- Closes the rear of a small servo motor, fixes the rear bearing and carries the encoder.
- Datum: the face on the frame; plus is towards the encoder.
- Frame: 42 square, corners recessed to 14 from the centre lines, bore 39, O-ring cord 1. M2.5 tie screws at radius 21.8, from 32.5°, every 90°.
- Bearing 6 × 19 × 6, from −1.5 to 4.5, width up to 0.12 under size; comes in with the rotor. A plate on its rotor side is drawn up by three M2 screws at radius 12, from 110°.
- Loads: 20 N radial, 83 N towards plus, 58 N towards minus.
- Live pins end at −4.7; keep 1.5 away.
- Encoder board at 8.5: five M2 screws at radius 14.9, at 21, 42, 180, 215 and 312°.
- Cover: bore 36, O-ring cord 1.5, four M2.5 screws at radius 21.6, every 90° from 57°.
- Yearly need: 50,000. Splashed outside.

Bosses, posts and two collars on one plate suit die casting in A380 at this volume, with 1.5° of draft and more inside. Seats and sealing faces are then turned.

The bearing's seat opens towards the rotor, because the bearing arrives on the shaft. A lip 1.8 mm thick with a 16 mm hole takes the push. The boss ends 0.15 mm short of the bearing's face, so even a ring 0.12 mm narrow is clamped by the plate and not left loose.

The frame's spigot is 3.2 mm long, which leaves just 1.5 mm to the live pins. Its groove is 0.75 mm deep from the bore, so the 1 mm cord is squeezed by a quarter. The cover's collar is 35.8 mm across, with a groove for the thicker cord.

Five posts rise 0.7 mm above that collar, so the board rests on them alone and its copper stays clear. The plate is 3.5 mm thick, enough for the cover screws' threads.

The model, in build123d:

```python
"""Rear bracket.

z = 0 is the face on the frame, and +z is towards the encoder.
Sizes named ..._AT are distances from the motor's mounting face, which lies at z = -62.
"""

import math
from build123d import *

SIDE = 42
ARM = 14  # centre line to the wall of a corner recess, which takes an M3 socket head
RECESS_R = 3
ARM_R = 1.2
TIE_R, TIE_ANGLE = 21.8, 32.5
TIE_D = 2.5
CAST_DRAFT = 1.5
ROOT_R = 0.8  # inside corners of castings and mouldings
FLANGE_T = 7
FLANGE_EDGE = 0.4
PAD_T = 1
SPIGOT_L, SPIGOT_WALL, SPIGOT_EDGE = 3.2, 2.2, 0.3
SPIGOT_PLAY = 0.04
GROOVE_W = 1.3
GROOVE_DEPTH = 0.75
GROOVE_LAND = 1
LEAD_IN = 0.4
FRAME_AT, FRAME_L = FLANGE_T + PAD_T, 54
REAR_BORE = 39
REAR_BEARING, REAR_BEARING_AT = (6, 19, 6, 10.2), 60.5  # 626, with radial play MC4, which gives 0.1 along the shaft once it is pressed on
LIP_AT = REAR_BEARING_AT + REAR_BEARING[2]
SEAT_PLAY = 0.01  # of the outer rings in their seats
BRACKET_AT, BRACKET_T = FRAME_AT + FRAME_L, 3.5
COVER_AT = BRACKET_AT + BRACKET_T
SPOT_D, SPOT_DEPTH = 6, 0.2
REAR_BOSS_D, LIP_D, LIP_T, ROOM_DEPTH = 23, 16, 1.8, 2.3
NIP = 0.15  # the rear bearing stands out of its seat by more than its width can be under size
DECK_AT = LIP_AT + LIP_T
COVER_BORE, COLLAR_H, COLLAR_ID = 36, 4.3, 30.6
POST_RISE = 0.7  # of the encoder's five posts over the collar, which no copper touches
COVER_PLAY = 0.2
COVER_GROOVE_W = 2
COVER_GROOVE_DEPTH = 1.15
COVER_GROOVE_LAND = 1.3
KEEPER_R, KEEPER_ANGLE, KEEPER_SCREWS, KEEPER_BOSS_D = 12, 110, 3, 4.8
DETECTOR_BOARD_AT = COVER_AT + COLLAR_H + POST_RISE
ENCODER_SCREW_R, ENCODER_SCREW_ANGLES, DETECTOR_SCREW_ANGLES, ENCODER_BOSS_D = 14.9, (42, 180, 312), (21, 215), 4
COVER_SCREW_R = 21.6
COVER_SCREW_ANGLE = 57
CLEAR = {2: 2.3, 2.2: 2.5, 2.5: 2.8}  # clearance holes by thread


def polar(r, angle):
    return r * math.cos(math.radians(angle)), r * math.sin(math.radians(angle))


def tan(angle):
    return math.tan(math.radians(angle))


def around(r, first, count):
    return [polar(r, first + 360 * k / count) for k in range(count)]


TIES = around(TIE_R, TIE_ANGLE, 4)
COVER_SCREWS = around(COVER_SCREW_R, COVER_SCREW_ANGLE, 4)
KEEPER_HOLES = around(KEEPER_R, KEEPER_ANGLE, KEEPER_SCREWS)
ENCODER_SCREWS = [polar(ENCODER_SCREW_R, a) for a in ENCODER_SCREW_ANGLES]
DETECTOR_SCREWS = [polar(ENCODER_SCREW_R, a) for a in DETECTOR_SCREW_ANGLES]
POSTS = ENCODER_SCREWS + DETECTOR_SCREWS


def half_section(points, rounded=()):
    """A face for revolving about z, from (radius, z) corners; those whose numbers are listed are rounded."""
    with BuildSketch(Plane.XZ) as face:
        Polygon(*points, align=None)
        for k in rounded:
            fillet(face.vertices().sort_by_distance((*points[k], 0))[0], ROOT_R)
    return face.sketch


def taper(face, z0, z1, draft):
    """A sketch raised from z0 to z1, narrowing by the draft."""
    return [Solid.extrude_taper(f.moved(Location((0, 0, z0))), (0, 0, z1 - z0), draft) for f in (face.faces() if z1 > z0 else [-f for f in face.faces()])]


def discs(places, d):
    with BuildSketch() as face:
        with Locations(*places):
            Circle(d / 2)
    return face.sketch


def cross(side=SIDE, arms=(ARM, ARM), recess_r=RECESS_R):
    """The housing's section: a square whose corners are recessed for the mounting screws."""
    half = side / 2
    with BuildSketch() as face:
        Rectangle(side, side)
        with PolarLocations(0, 4):
            with Locations(arms):
                RectangleRounded(half, half, recess_r, align=(Align.MIN, Align.MIN), mode=Mode.SUBTRACT)
        fillet([v for v in face.vertices() if max(abs(v.X), abs(v.Y)) > half - 0.01], ARM_R)
    return face.sketch


def spigot_outline(bore, z, way):
    """(radius, z) corners of a spigot for that bore, from its root at z to its tip, with the O-ring's groove."""
    r, floor = (bore - SPIGOT_PLAY) / 2, bore / 2 - GROOVE_DEPTH
    steps = [(r, 0), (r, GROOVE_LAND), (floor, GROOVE_LAND), (floor, GROOVE_LAND + GROOVE_W), (r, GROOVE_LAND + GROOVE_W), (r, SPIGOT_L - SPIGOT_EDGE), (r - SPIGOT_EDGE, SPIGOT_L)]
    return [(x, z + way * h) for x, h in steps]


def collar_outline():
    """(radius, z) corners of the bracket's collar for the cover, from root to tip, with the O-ring's groove."""
    r, floor, far = (COVER_BORE - COVER_PLAY) / 2, COVER_BORE / 2 - COVER_GROOVE_DEPTH, COVER_GROOVE_LAND + COVER_GROOVE_W
    steps = [(r, 0), (r, COVER_GROOVE_LAND), (floor, COVER_GROOVE_LAND), (floor, far), (r, far), (r, COLLAR_H - LEAD_IN), (r - LEAD_IN, COLLAR_H)]
    return [(x, BRACKET_T + h) for x, h in steps]


def bracket_bore():
    """(radius, z) corners from the mouth of the bearing's seat, which faces the rotor, to the back of its lip."""
    seat, mouth, floor = (REAR_BEARING[1] + SEAT_PLAY) / 2, REAR_BEARING_AT + NIP - BRACKET_AT, LIP_AT - BRACKET_AT
    return [(seat + LEAD_IN, mouth), (seat, mouth + LEAD_IN), (seat, floor), (LIP_D / 2, floor), (LIP_D / 2, floor + LIP_T)]


def bracket_body(stock=0):
    """The bracket before it is bored and drilled; stock lengthens the bearing's boss and the encoder's posts."""
    mouth, deck, rim, top = bracket_bore()[0][1] - stock, DECK_AT - BRACKET_AT, BRACKET_T + COLLAR_H, DETECTOR_BOARD_AT - BRACKET_AT + stock
    lean, inside = tan(2 * CAST_DRAFT), REAR_BORE / 2 - SPIGOT_WALL
    with BuildPart() as bracket:
        add(taper(cross(), 0, BRACKET_T, CAST_DRAFT))
        fillet(bracket.edges().group_by(Axis.Z)[-1], FLANGE_EDGE)
        # Towards the stator: spigot, bearing boss, and a boss round each of the keeper's screws
        revolve(half_section([(0, 0), *spigot_outline(REAR_BORE, 0, -1), (0, -SPIGOT_L)]), Axis.Z)
        room = [(0, -SPIGOT_L), (0, mouth), (REAR_BOSS_D / 2 - lean * (ROOM_DEPTH - mouth), mouth), (REAR_BOSS_D / 2, ROOM_DEPTH),
                (inside - lean * (SPIGOT_L + ROOM_DEPTH), ROOM_DEPTH), (inside, -SPIGOT_L)]
        revolve(half_section(room, rounded=(3, 4)), Axis.Z, mode=Mode.SUBTRACT)
        add(taper(discs(KEEPER_HOLES, KEEPER_BOSS_D), ROOM_DEPTH, mouth, 2 * CAST_DRAFT))
        # Towards the encoder: the cover's collar, and the posts that carry the encoder
        with BuildPart():
            revolve(half_section([(0, BRACKET_T), *collar_outline(), (0, rim)]), Axis.Z)
            revolve(half_section([(0, deck), (COLLAR_ID / 2 - lean * (rim - deck), deck), (COLLAR_ID / 2, rim), (0, rim)], rounded=(1,)), Axis.Z, mode=Mode.SUBTRACT)
        add(taper(discs(POSTS, ENCODER_BOSS_D), deck, top, 2 * CAST_DRAFT))
    return bracket.part


top, bore = DETECTOR_BOARD_AT - BRACKET_AT, bracket_bore()
with BuildPart() as bracket:
    add(bracket_body())
    revolve(half_section([(0, bore[0][1]), *bore, (0, bore[-1][1])]), Axis.Z, mode=Mode.SUBTRACT)
    with Locations((0, 0, BRACKET_T)):
        with Locations(*TIES):
            CounterBoreHole(CLEAR[TIE_D] / 2, SPOT_D / 2, SPOT_DEPTH, BRACKET_T)
        with Locations(*COVER_SCREWS):
            Hole(2.5 / 2, BRACKET_T)
    with Locations((0, 0, top)):
        with Locations(*KEEPER_HOLES):
            Hole(CLEAR[2] / 2, top + SPIGOT_L)
        with Locations(*POSTS):
            Hole(2 / 2, top)

result = bracket.part
```
